- Supports the 3 mm steel floor on which a picker rides a greenhouse tug.
- The floor spans 400 mm between two vertical steel walls.
- Two supports are needed, 50 and 300 mm down the floor from its front edge.
- Worst load: the whole picker, 1,000 N, on one foot at mid-span.
- Room underneath: magnets on the track pass 47 mm below the floor plate at the lower station.
- Splashed from below.
- Number: 40 a year.

With 47 mm above the magnets, a shallow section is wanted. Box tube of 20 × 20 × 2 leaves about 27 mm clear.

Taken alone, without help from the floor plate, it sees 1,000 × 400 / 4 = 100 N m. Its section modulus is about 690 mm³, so the stress is some 144 MPa, against 235 MPa for S235. Welded to the plate it will see less.

The tube is sawn square at 400 mm to fit between the walls, which close its ends when it is welded in. It has no holes and no hand, so one saw stop makes both. Its flat top gives a straight seam along the floor. Paint goes on after welding.

CAD program (CadQuery, mm):

```python
"""Stiffener."""

import cadquery as cq

INNER_X = 200
STIFFENER = (20, 20, 2)

size = STIFFENER
length = 2 * INNER_X

w, h, wall = size
outer = cq.Workplane("XY").rect(w, h).extrude(length / 2, both=True).edges("|Z").fillet(2 * wall)
inner = (
    cq.Workplane("XY")
    .rect(w - 2 * wall, h - 2 * wall)
    .extrude(length / 2, both=True)
    .edges("|Z")
    .fillet(wall)
)

result = outer.cut(inner)
```
